In the latch of a folding drone arm, an M5 draw screw pulls with 4.5 kN on this anchor, and swings with it by up to 82° when the latch is opened by hand. The anchor lies in a 10 mm bore through two aluminium ribs, each 7.5 mm thick and 9 mm apart; the screw passes midway between them, square to the bore, and nothing may stand out beyond the ribs' outer faces, 24 mm apart. Dust, rain and spray reach it. With six latches on each aircraft, 1,800 are needed a year.

This is a short beam with a hole at its worst place. Supported at the middle of each rib, it bends with 4.5 kN × 16.5 mm ÷ 4 = 18.6 N·m. The section left beside an M5 thread has a modulus of about 28 mm³, so the stress is about 660 MPa. Aluminium or plain stainless steel would yield; quenched and tempered 42CrMo4, at about 900 MPa, holds.

It is turned from bar to 9.94 mm, so it turns freely in the 10 mm bore, even under its thin nickel plating against rust. At 24 mm long it uses the full width of both ribs and ends flush.

The M5 thread runs right across at mid-length, which leaves room for nearly two diameters of engagement. Small chamfers at the ends ease it into the bore.

CAD program (OpenSCAD, mm):

```openscad
// Barrel nut.

$fn = 96;

ANCHOR_D = 10;
LUG_W = 24;

ANCHOR_FIT = ANCHOR_D - 0.06;
BARREL_THREAD = 5;  // threads stand at their major diameter

r = ANCHOR_FIT / 2;
h = LUG_W / 2;

// Revolves (radius, height) points about the z axis.
module turned(outline) {
    rotate_extrude() polygon(outline);
}

difference() {
    turned([[0, -h], [r - 0.25, -h], [r, 0.5 - h], [r, h - 0.5], [r - 0.25, h], [0, h]]);
    rotate([0, 90, 0])
        cylinder(d = BARREL_THREAD, h = ANCHOR_D + 2, center = true);
}
```
